Two folding blades turn on upright pivots above a drone's motor. A hub holds the pivots from below; this part holds them from above, so that neither pivot is a cantilever.

Origin at the rotor's axis:

- pivots at x ±40: steel bushes, 8 mm outside and 5.1 inside, whose top ends bear on this part, each clamped by an M5 button-head screw from above;
- blade roots: 21 mm across and 29 long, reaching 18.5 mm outward from the pivot, under an 18 mm washer;
- hub: a close seat 3.5 mm deep for each bush, under a wider recess 1.5 mm deep for a spring, with the screw's M5 thread below it, and a central pin, 6.8 mm across, reaching 3 mm above the bushes' ends.

At 3800 rpm each blade pulls outward with 1.7 kN, half of it here, and lifts with 74 N. Nothing limits the height above except the screws, which are 25 mm long and need about 21 mm below this part's underside. Outdoors, with spray. 1800 a year.

The two blades pull against each other, so this part is mainly a tie between the pivots. A flat plate does that, laser cut from 3 mm 6061-T6 and anodised.

Its ends are 22 mm across, just over the 21 mm roots, so the washer is covered. The root runs about 7.5 mm farther outward than the plate, which does no harm, since it bears on the washer. Between each end and the middle it narrows to 15 mm, with a 6 × 20 mm slot in each half. The slots leave the weakest section: (15 − 6) × 3 = 27 mm². Half a blade's pull, 850 N, gives 31 MPa, far below what 6061-T6 yields at.

The pivot holes are 5.1 mm, smaller than the 8 mm bush, so each screw clamps the plate down on the bush's end and the blade stays free to turn. I drill them after cutting, because an M5 screw has only 0.1 mm of play in them and must still meet its thread in the hub. The blades' radius is set by the hub's seats for the bushes.

The middle hole is 7.2 mm round the 6.8 mm pin. It places the plate at assembly without fighting the two screws. Three millimetres of plate leave 22 mm of screw below.

CAD program (build123d, mm):

```python
"""Propeller plate."""

from build123d import *

PIVOT_R = 40
ROOT_D = 21
TOP_PLATE_T = 3
PILOT_D = 7
BUSH_BORE = 5.1


def dog_bone(end_d, middle_d, waist):
    with BuildSketch() as bone:
        Rectangle(2 * PIVOT_R, waist)
        Circle(middle_d / 2)
        with GridLocations(2 * PIVOT_R, 1, 2, 1):
            Circle(end_d / 2)
        fillet([v for v in bone.vertices() if abs(abs(v.Y) - waist / 2) < 0.01], 6)
    return bone.sketch


with BuildPart() as plate:
    with BuildSketch():
        add(dog_bone(ROOT_D + 1, ROOT_D + 1, 15))
        Circle(PILOT_D / 2 + 0.1, mode=Mode.SUBTRACT)
        with GridLocations(2 * PIVOT_R, 1, 2, 1):
            Circle(BUSH_BORE / 2, mode=Mode.SUBTRACT)
        with GridLocations(PIVOT_R, 1, 2, 1):
            SlotOverall(20, 6, mode=Mode.SUBTRACT)
    extrude(amount=TOP_PLATE_T)

result = plate.part
```
